- Joins two props that drop behind a toggle's pin and hold a circuit breaker closed. They must swing as one, through 16°.
- Datum: the mechanism's middle plane, on the spindle's axis.
- Props: hardened steel, 6 thick, bored 12, their middles 24.5 to each side.
- Bearings: PTFE-lined bushes, bore 10, 6 long, in two side plates whose inner faces are 28 from the datum. The bushes start at those faces.
- The toggle pushes the props with about 950 N in all, and for an instant of a fault with about 2000 N, square to the axis.
- It needs a little end play, and no greasing.
- 600 a year.

If one prop dropped in later than the other, it would leave its partner the whole load, so both must be fixed to the spindle. Each is pressed on a seat of 12.04, against a shoulder. The body between the shoulders is 15 across and 43 long, which sets the props' spacing without spacers.

The ends step down to 9.94 journals for the 10 mm bushes. They reach 34.5 from the middle, just through the bushes. The seats end 0.2 short of each bush, which gives the end play.

Strength is ample: half the fault load, 1000 N, acts 6.5 from the bush's middle, and bends the 12 mm seat to some 38 MPa. C45 is chosen as a plain turning steel that holds a press fit well. It is turned from both ends and blackened; lined bushes don't need a hardened journal.

CAD program (CadQuery, mm):

```python
"""Prop spindle."""

import cadquery as cq

PIN = 10  # the linkage's pins
RUN, TIGHT, END_PLAY = 0.06, 0.04, 0.2  # off a running pin, onto a pressed one, at each end of a pin
PROP_X = 24.5
PROP_T = 6
CHEEK_IN, CHEEK_T = 28, 5
CHEEK_OUT = CHEEK_IN + CHEEK_T


def turned(profile):
    """A piece turned about z from its half section (r, z)."""
    return cq.Workplane("XZ").polyline(profile).close().revolve(360, (0, 0), (0, 1))


seat, journal, shoulder, end = (12 + TIGHT) / 2, (PIN - RUN) / 2, PROP_X - PROP_T / 2, CHEEK_IN - END_PLAY
half = [(7.5, shoulder), (seat, shoulder), (seat, end - 0.3), (seat - 0.3, end), (journal, end), (journal, CHEEK_OUT + 1), (journal - 0.5, CHEEK_OUT + 1.5), (0, CHEEK_OUT + 1.5)]

result = turned([*((r, -z) for r, z in half[::-1]), *half])
```
